Between the upper blade rows of a turbomolecular pump stand fixed vanes that let molecules pass downward and hinder their return. The rotor is one piece, with a 46 mm hub and blades slanted at 40° out to 55.8 mm radius, so the vanes have to be fitted round it from the sides. Rows repeat every 9 mm and leave 4.6 mm free between them. Spacer rings of 113 mm bore clamp the vanes at the rim, in a recess of 117.4 mm diameter that is 0.4 mm deep, under a spring force of 300 N. Everything is in ultra-high vacuum; 2,400 are needed a year.

Since the disc must close round a finished rotor, it is made as two equal halves. At 2,400 a year a progressive die pays: it slits, bends and blanks each half from 0.5 mm strip. 5052-H32 aluminium bends without cracking and needs no coating in vacuum.

Each half has 23 vanes, bent up by 32° against the rotor's slant and left attached to 1.2 mm spokes. They rise to about 3.1 mm. With the sheet set 0.8 mm above the lower row, that leaves about 0.7 mm under the next.

The outer radius of 58.5 mm gives the spacers a 2 mm rim to clamp. As the sheet is 0.1 mm thicker than the recess, the spring's force lands on it and not on the rings. The inner radius of 24 mm clears the hub by 1 mm.

The model, in CadQuery:

```python
"""Coarse stator half."""

import math
import cadquery as cq

K_FACTOR = 0.38  # of a bend whose radius is the sheet's thickness
STACK_BORE_R = 56.5
STATOR_R = 58.5
STATOR_T = 0.5
COARSE = (23, 36, 40)
COARSE_STATOR = (48, 32)
STATOR_SLIT = 0.8
STATOR_SPOKE = 1.2


def prism(outline, z0, z1):
    """A polygon extruded."""
    return cq.Workplane("XY", origin=(0, 0, z0)).polyline(outline).close().extrude(z1 - z0)


def stator_half(hub_r, blades, angle):
    """Half a disc of sheet: each blade is bent up from a spoke between the rims, against the rotor's slant."""
    root, tip, half, pitch = hub_r + 3.5, STACK_BORE_R - 1.5, STATOR_SPOKE / 2, math.tau / blades

    def next_spoke(x, clear):
        return (x, (half + clear) / math.cos(pitch) - x * math.tan(pitch))

    allowance = math.radians(angle) * (1 + K_FACTOR) * STATOR_T
    bend = (
        cq.Workplane("XZ", origin=(0, -half, 0))
        .moveTo(root, 0)
        .lineTo(tip, 0)
        .lineTo(tip, STATOR_T)
        .lineTo(root, STATOR_T)
        .close()
        .revolve(angle, (0, 2 * STATOR_T), (-1, 2 * STATOR_T))
    )
    edge = [(x, y + allowance) for x, y in (next_spoke(x, STATOR_SLIT) for x in (root, tip))]
    blade = prism([*edge, (tip, -half), (root, -half)], 0, STATOR_T).rotate(
        (0, -half, 2 * STATOR_T), (-1, -half, 2 * STATOR_T), angle
    )
    vane = bend.union(blade).val()

    window = prism(
        [
            next_spoke(root - STATOR_SLIT, 0),
            next_spoke(tip + STATOR_SLIT, 0),
            (tip + STATOR_SLIT, -half),
            (root - STATOR_SLIT, -half),
        ],
        0,
        STATOR_T,
    ).val()

    spokes = cq.Workplane("XY").polarArray(0, 540 / blades, 360 / blades, blades // 2 - 1, fill=False)
    upper = cq.Workplane("XY", origin=(0, 0.1, 0)).box(
        3 * STATOR_R, 2 * STATOR_R, STATOR_T, centered=(True, False, False)
    )
    return (
        cq.Workplane("XY")
        .circle(STATOR_R)
        .circle(hub_r + 1)
        .extrude(STATOR_T)
        .intersect(upper)
        .cut(spokes.eachpoint(lambda loc: window.moved(loc)))
        .union(spokes.eachpoint(lambda loc: vane.moved(loc)))
    )


def make_coarse_stator_half():
    return stator_half(COARSE[0], *COARSE_STATOR)


result = make_coarse_stator_half()
```
